- Job: anchor the fixed end of a switch's toggle spring, and let the spring's seat rock on it.
- It stands on a steel side frame 2.28 mm thick, in an 8.1 mm hole. Datum: the frame's outer face.
- The seat is a channel 22 mm wide, with 6.0 mm eyes in its two 2.28 mm flanges. Its middle plane runs 11.5 mm from the datum. It must not rub on the frame, and must come off for service.
- The spring pushes sideways with up to 290 N, shared by the two flanges.
- Behind the frame there are 6 mm free, and the post can be put in from that side.
- Thousands of switching cycles, greased, indoors. We need 500 a year.

The far flange loads this post more than 21 mm out from a thin sheet, so both the root and the sheet need help. It is turned in one piece from S355 bar.

A head 12 mm across and 1.5 mm thick bears on the back of the frame and is welded there. It spreads the bending moment over more sheet than the 8 mm shank could. The shank fills the hole and stands 0.3 mm proud, and that step keeps the seat off the frame.

From there the post is 5.9 mm for the 6.0 mm eyes. A retaining ring's groove starts at 22.8 mm, so the 22 mm seat has 0.5 mm of end play.

The weakest place is the step from 8 to 5.9 mm. With 145 N on each flange, 1.4 and 21.1 mm away, the moment is 3,260 N·mm. Divided by 20.2 mm³ that is 161 MPa, under half of yield.

The part in OpenSCAD (millimetres):

```openscad
// Post.

$fn = 96;

LINK = 2.28;
PIN_D = 5.9;
PIN_END = 2.5;
RING_D = 5;
RING_W = 0.75;
POST_D = 8;
POST_HEAD = [12, 1.5];  // diameter, height
POST_STEP = 0.3;
POST_GRIP = 22.8;

module ring_groove(z) {
    translate([0, 0, z])
        linear_extrude(RING_W)
            difference() {
                circle(RING_D);
                circle(d = RING_D);
            }
}

// A round part from steps of [diameter, from z, to z].
module turned(steps) {
    for (s = steps)
        translate([0, 0, s[1]])
            cylinder(d = s[0], h = s[2] - s[1]);
}

module post() {
    head = POST_HEAD[0];
    height = POST_HEAD[1];
    difference() {
        turned([
            [head, -LINK - height, -LINK],
            [POST_D, -LINK, POST_STEP],
            [PIN_D, POST_STEP, POST_GRIP + PIN_END]
        ]);
        ring_groove(POST_GRIP);
    }
}

post();
```
